All supply lines of a robot arm plug in at the back of its base. One removable part carries the connectors and the small electronics behind them. Datum: the middle of the base's window.

- Base: window 92 × 120 mm; M4 threads at x ±51, y −60, 0 and 60; flat face 126 mm wide, from y −80 to 78; gasket gap 1 mm.
- Two round sockets, M26 × 1, flange 32 mm, nut 30 mm across flats.
- One D-sub: cut-out 28.8 × 11.4 mm, M3 posts 33.3 mm apart.
- Two air unions M10 × 1; one suction union M18 × 1, nut 21 mm across flats and 4 mm high.
- Two M4 earth studs, on bare metal.
- Circuit board 64 × 36 mm on four pressed standoffs, 56 × 28 mm apart, which hold it 5 mm off the panel.
- Cell holder 72 × 17 mm, two M3 screws 64 mm apart.
- Everything behind must pass the window.
- Load: plugging by hand. 400 a year.

Everything here is a hole in a flat sheet, so the panel is laser cut from 3 mm DC01, 114 × 134 mm. Steel of that thickness gives the M3 threads six turns and grips the pressed studs and standoffs. The holes for threads, studs and standoffs are made in a jig. Powder coat follows, masked round both earth studs, with every thread plugged or capped.

The layout runs from the top down. The two round sockets stand side by side, 42 mm apart, which leaves 10 mm between their flanges for fingers. Below them come the D-sub and the air unions, with the suction union under those on the right. The board fills the left, and its edge stays 2.5 mm inside the window. A corner of the suction union's nut can reach 1.6 mm under the board, with 1 mm between them, so the nut goes on first. The cell holder lies below the board, and the earth studs take the lower right corner.

Six 4.5 mm holes for the M4 screws lie outside the window, so the gasket runs unbroken between them and the opening.

CAD program (FreeCAD, mm):

```python
"""Rear panel, seen from outside: x and y from the middle of the base's window, z from the panel's inner face, 1 mm off the base."""

import FreeCAD as App
import Part
from FreeCAD import Vector

CLEAR = {3: 3.4, 4: 4.5, 5: 5.5, 6: 6.6, 10: 11}
PANEL = (114, 134)
PANEL_R = 6
PANEL_T = 3
PANEL_SCREWS = [(u, v) for u in (-51, 51) for v in (-60, 0, 60)]
SOCKETS, SOCKET_HOLE = [(-21, 37), (21, 37)], 26
REAR_DSUB, REAR_AIR, AIR_HOLE = (-20, 7), [(13, 9), (33, 9)], 10
SUCTION = (31, -13)
SUCTION_HOLE = 18
EARTH, BOND = (36, -34), (36, -49)  # one stud for the supply's earth alone, one for the leads to base and arm
DSUB_CUT = (28.8, 11.4)
DSUB_SCREWS = [(-16.65, 0), (16.65, 0)]
BOARD_AT = (-11.5, -20)
STANDOFF_D = 4.2
BOARD_HOLES = [(u, v) for u in (-28, 28) for v in (-14, 14)]
CELL_AT = (-7, -48)
CELL_SCREWS = [(-32, 0), (32, 0)]


def rounded_box(size, r, x=0, y=0):
    box = Part.makeBox(size[0], size[1], PANEL_T, Vector(x - size[0] / 2, y - size[1] / 2, 0))
    return box.makeFillet(r, [e for e in box.Edges if e.BoundBox.ZLength > PANEL_T / 2])


def drill(d, at):
    return [Part.makeCylinder(d / 2, PANEL_T, Vector(x, y, 0)) for x, y in at]


def moved_to(at, places):
    return [(at[0] + u, at[1] + v) for u, v in places]


REAR_TAPPED = (3, moved_to(REAR_DSUB, DSUB_SCREWS) + moved_to(CELL_AT, CELL_SCREWS))  # tapped through
REAR_CLINCH = (STANDOFF_D, moved_to(BOARD_AT, BOARD_HOLES))
REAR_STUDS = (4, [EARTH, BOND])  # the coat is masked round these


def rear_panel_blank():
    cutters = [rounded_box(DSUB_CUT, 2, *REAR_DSUB)]
    for d, at in ((CLEAR[4], PANEL_SCREWS), (SOCKET_HOLE + 0.2, SOCKETS), (AIR_HOLE + 0.2, REAR_AIR), (SUCTION_HOLE + 0.2, [SUCTION])):
        cutters += drill(d, at)
    return rounded_box(PANEL, PANEL_R).cut(cutters)


panel = rear_panel_blank()
panel = panel.cut(drill(*REAR_TAPPED) + drill(*REAR_CLINCH) + drill(*REAR_STUDS))

result = panel
Part.show(result)
```
